- Keeps a claw's pivoting jaw from rocking: it lies between the jaw and the plate that carries it.
- Datum: the jaw's pivot, on the plate's upper face.
- The jaw's underside is 1.5 mm above the plate and reaches at least 10.6 mm from the pivot all round.
- The jaw's bearing, 9 mm outside, hangs 1 mm below that underside. Its flange, 10.3 mm across, lies on the jaw's upper face, and a lock nut on the pivot holds the bearing down.
- Two screw heads, 5.5 mm across and 1 mm high, stand on the plate at (7.25, ±5).
- Room: the plate's nearest edge is 14 mm from the pivot.
- The jaw swings through 73°, slowly, without grease.
- When this jaw alone is blocked, 31 N may act as far as 21 mm below its plane and tilts it with 650 N mm.
- 1,000 a year.

The jaw tilts because its fingers pull below its own plane, and a bearing only 4 mm wide holds that poorly. A wide washer does it better. At 21 mm across, its edge works against the bearing's flange over about 15 mm, so 650 N mm becomes some 43 N.

It slides dry on metal, so it is acetal. At 1.5 mm it fills the gap exactly. The bore is 9.3 mm, which clears the bearing's outer ring as that turns with the jaw.

The two screw heads fall inside the washer's circle. A smaller washer would avoid them but lose the width, so I cut two notches, 6 mm wide and open to the rim. About 1.2 mm of material remains between notch and bore. The heads also stop the washer from turning with the jaw.

The shape is flat, so it is laser-cut from sheet without tooling.

The model, in build123d:

```python
"""Thrust washer. About the idle jaw's pivot."""

from build123d import *

SHAFT_OFFSET = 10.5  # from the middle of the claw's servo to its shaft, which turns the other jaw
EAR_PITCH = (48.5, 10)  # standard servo mounting pattern; the two screw heads belong to one pair of its holes
JAW_BEARING = (4, 9, 4, 10.3, 1)  # F684ZZ, 225 N static
MODULE = 2.5
TEETH = 11
JAW_X = MODULE * TEETH / 2
JAW_GAP = 1.5
THRUST_D, THRUST_PLAY, THRUST_NOTCH = 21, 0.3, 6  # two screw heads stand in its notches
EAR_HOLES = [(SHAFT_OFFSET + i * EAR_PITCH[0] / 2, j * EAR_PITCH[1] / 2) for i in (-1, 1) for j in (-1, 1)]
CLAW_EARS = [(x - JAW_X, y) for x, y in EAR_HOLES]

with BuildPart() as p:
    with BuildSketch():
        Circle(THRUST_D / 2)
        Circle((JAW_BEARING[1] + THRUST_PLAY) / 2, mode=Mode.SUBTRACT)
        for head in [Vector(x - JAW_X, y) for x, y in CLAW_EARS if x > 0]:
            add(SlotCenterPoint(1.5 * head, head, THRUST_NOTCH, mode=Mode.PRIVATE), mode=Mode.SUBTRACT)
    extrude(amount=JAW_GAP)

result = p.part
```
